A banjo's strings rest on a small loose stand, which passes their vibration into a stretched plastic film. This is its body; a hard cap glued on top carries the string grooves.

- The film is flat, 0.25 mm thick, and must not be marked. Under the strings' load the stand sinks 3 mm into it.
- Cap: 64 mm long, 3 mm high, 3 mm thick at its underside. Its top must stand 17.5 mm above the film.
- Five strings, 10.7 mm apart about the middle, press down with 78 N in all.
- Nothing but the strings holds the stand. The player slides it to correct the tuning.
- The lighter it is, the more of the vibration reaches the film; it must still stand firmly.
- 2,000 a year.

Low mass and a steady stance pull against each other here. Maple is light, stiff and hard enough for its feet. The body is 14.5 mm high, which with the cap gives 17.5 mm, and 80 mm long, so it stands wider than the strings.

It tapers from 5.5 mm thick at the feet to 3 mm under the cap. One face stays square to the film, and the slope is all on the other. Two arches, 16 mm wide and 6.5 mm high, take out wood and leave three feet. These cover 48 x 5.5 = 264 mm², so the film sees 0.3 MPa on average.

The arches cost no strength that matters. Over each stands 8 mm of wood about 3.7 mm thick. The film gives, so at worst the tips of the outer feet carry everything, 39 N each. Beside the middle foot that makes 39 x 33 - 15.6 x (14.4 + 3.7) = 1,005 N mm, which stresses the wood to roughly 25 MPa even without the cap's help. Maple bears about 100 MPa along its grain, which must run the length of the body. The ends are cut down outside the cap to save weight. The outline is routed from a tapered strip lying on its face.

The model, in CadQuery:

```python
"""Bridge. It stands loose on the film, square face away from the banjo's neck, and the strings hold it down."""

import cadquery as cq

BRIDGE_L = 80
BRIDGE_H = 17.5
BRIDGE_FOOT = 5.5
BRIDGE_TOP = 2.5
CAP_L, CAP_H, ARCH_X, ARCH_W, ARCH_H = 64, 3, 15, 16, 6.5


def bridge_thickness(z):
    return BRIDGE_FOOT + (BRIDGE_TOP - BRIDGE_FOOT) * z / BRIDGE_H


def bridge_section(low, high):
    return [(0, low), (0, high), (-bridge_thickness(high), high), (-bridge_thickness(low), low)]


def bridge_outline():  # three feet
    top, inner, outer = BRIDGE_H - CAP_H, ARCH_X - ARCH_W / 2, ARCH_X + ARCH_W / 2
    half = [(inner, 0), (inner, ARCH_H), (outer, ARCH_H), (outer, 0), (BRIDGE_L / 2, 0), (BRIDGE_L / 2, 3), (CAP_L / 2 + 1, 5), (CAP_L / 2, top)]
    return half + [(-x, z) for x, z in half[::-1]]


# the arch corners and the shoulders are rounded
outline = (
    cq.Workplane("XZ")
    .polyline(bridge_outline())
    .close()
    .extrude(2 * BRIDGE_FOOT, both=True)
    .edges("|Y")
    .edges(cq.selectors.BoxSelector((-BRIDGE_L, -1, 4), (BRIDGE_L, 1, ARCH_H + 1)))
    .fillet(5)
)

result = (
    cq.Workplane("YZ")
    .polyline(bridge_section(0, BRIDGE_H))
    .close()
    .extrude(BRIDGE_L, both=True)
    .intersect(outline)
)
```
